Please design the small gear that turns a standing figure's torso through ±25°. Twenty a year, indoors, greased.

It meshes with a steel spur wheel: module 1.5, 20° pressure angle, 75 teeth, 12 mm wide. The shafts are 75 mm apart. Call the wheel's lower face z = 0.

The motor shaft comes from below. It is 12 mm across and ends at z = 13. Its 4 x 4 key lies between z = -9 and 11, with its top 7.5 mm from the axis. The motor's plate is at z = -18, with screw heads up to -14; a rotating plate passes over at z = 14. A bearing ring stands 27.5 mm from the shaft's axis, up to z = -5.

The wheel's torque peaks at 40 N m in either direction. The gear must not creep along the shaft.

Centres of 75 mm and a 75-tooth wheel leave 25 teeth, a ratio of 3:1. The pinion then takes 40 / 3 = 13.3 N m, or 711 N at its 18.75 mm pitch radius. On 12 mm of face, with a form factor of 0.34, that bends the tooth root at about 116 MPa. C45 bears it without hardening.

The teeth are 14 mm wide, 1 mm beyond the wheel on each side, so a small error in height costs no contact. Below them is a hub 10 mm long. At 26 mm it is smaller than the 33.75 mm root circle, and the hob runs out freely.

The bore is reamed, and the keyway broached right through to 7.8 mm from the axis. An M4 set screw in the hub presses on the key and stops creep. The blank is turned first; blackening keeps off rust until it is greased.

The model, in build123d:

```python
"""Waist pinion."""

import math
from collections import namedtuple
from build123d import *

X = Vector(1, 0, 0)
Z = Vector(0, 0, 1)
CUT = Mode.SUBTRACT


def sin(degrees):
    return math.sin(math.radians(degrees))


def cos(degrees):
    return math.cos(math.radians(degrees))


def steps(a, b, count):
    return [a + (b - a) * k / (count - 1) for k in range(count)]


def rod(d, start, way, length):
    return Solid.make_cylinder(d / 2, length, Plane(Vector(start), z_dir=way))


def brick(x0, x1, y0, y1, z0, z1):
    return Solid.make_box(abs(x1 - x0), abs(y1 - y0), abs(z1 - z0), Plane((min(x0, x1), min(y0, y1), min(z0, z1))))


def holes(d, starts, way, depth):
    add([rod(d, p, way, depth) for p in starts], mode=CUT)


def outline(points, plane=Plane.XY):
    """A closed outline of lines; a corner (u, v, r) is rounded."""
    ends = []
    for before, here, after in zip(points[-1:] + points[:-1], points, points[1:] + points[:1]):
        p, r = Vector(here[:2]), here[2] if len(here) > 2 else 0
        a, b = (Vector(before[:2]) - p).normalized(), (Vector(after[:2]) - p).normalized()
        half = math.radians(a.get_angle(b)) / 2
        ends.append((p + a * (r / math.tan(half)), p + (a + b).normalized() * (r / math.sin(half) - r), p + b * (r / math.tan(half))) if r else (p, None, p))
    edges = []
    for (a, mid, b), (c, _, _) in zip(ends, ends[1:] + ends[:1]):
        edges += [Edge.make_three_point_arc(a, mid, b)] if mid is not None else []
        edges += [Edge.make_line(b, c)] if (c - b).length > 1e-6 else []
    return plane * Face(Wire(edges))


def spin(profile, mode=Mode.ADD):
    """Revolves a profile of (diameter, z) about z."""
    revolve(outline([(d / 2, *rest) for d, *rest in profile], Plane.XZ), Axis.Z, mode=mode)


def turn(count, first=-180):
    return [first + 360 * k / count for k in range(count)]


PITCH = {2: 0.4, 2.5: 0.45, 3: 0.5, 4: 0.7, 5: 0.8, 6: 1, 8: 1.25, 10: 1.5}
LEAD_IN = 0.5
Hole = namedtuple("Hole", "kind d starts way depth")


def machine(table):
    for kind, d, starts, way, depth in table:
        if kind == "countersink":
            add([Solid.make_cone(d / 2, 0, d / 2, Plane(Vector(p), z_dir=way)) for p in starts], mode=CUT)
            continue
        holes(d, starts, way, depth)
        if kind == "blind":
            holes(d - PITCH[d], starts, way, depth + 2 * PITCH[d])
        if kind == "dowel":
            add([Solid.make_cone(d / 2, 0, 0.3 * d, Plane(Vector(p) + way * depth, z_dir=way)) for p in starts], mode=CUT)
        if kind == "socket":
            holes(d / 3, [Vector(p) + Plane(Vector(p), z_dir=way).x_dir * (d / 2) for p in starts], way, depth)
        if kind == "seat":
            add([Solid.make_cone(d / 2 + LEAD_IN, d / 2, LEAD_IN, Plane(Vector(p), z_dir=way)) for p in starts], mode=CUT)


SPUR_MODULE, WHEEL_TEETH, PINION_TEETH, SPUR_W, BACKLASH = 1.5, 75, 25, 12, 0.12
PINION_BORE = 12
PINION_HUB = 26
KEY_W = 4
KEYWAY_TOP = 7.8
SET_SCREW_Z = -6
WHEEL_TIP, PINION_TIP = (SPUR_MODULE * (teeth + 2) for teeth in (WHEEL_TEETH, PINION_TEETH))
WAIST_PINION = [(PINION_BORE, -11), (PINION_HUB, -11), (PINION_HUB, -1), (PINION_TIP, -1), (PINION_TIP, SPUR_W + 1), (PINION_BORE, SPUR_W + 1)]
WAIST_PINION_HOLES = [Hole("tap", 4, [(PINION_HUB / 2, 0, SET_SCREW_Z)], -X, PINION_HUB / 2 - KEYWAY_TOP)]


def tooth_gaps(teeth, z):
    """Between involute teeth of 20 degrees; the first tooth points along x."""
    pitch = SPUR_MODULE * teeth / 2
    rolled = lambda r: math.sqrt(max(r / (pitch * cos(20)), 1) ** 2 - 1)
    involute = lambda r: rolled(r) - math.atan(rolled(r))
    half = lambda r: 90 / teeth + math.degrees(involute(r) - involute(pitch) + BACKLASH / 4 / pitch)
    radii = steps(pitch - 1.25 * SPUR_MODULE, pitch + 1.2 * SPUR_MODULE, 7)
    one, two = ([Vector(r * cos(half(r)), k * r * sin(half(r)), z) for r in radii] for k in (1, -1))
    gap = Face(Wire([Edge.make_spline(one), Edge.make_line(one[-1], two[-1]), Edge.make_spline(two[::-1]), Edge.make_line(two[0], one[0])]))
    return [gap.rotate(Axis.Z, a) for a in turn(teeth, 180 / teeth)]


with BuildPart() as pinion:
    spin(WAIST_PINION)
    add(brick(0, KEYWAY_TOP, -KEY_W / 2, KEY_W / 2, WAIST_PINION[0][1], WAIST_PINION[-1][1]), mode=CUT)
    machine(WAIST_PINION_HOLES)
    extrude(tooth_gaps(PINION_TEETH, -1), amount=SPUR_W + 2, dir=Z, mode=CUT)

result = pinion.part
```
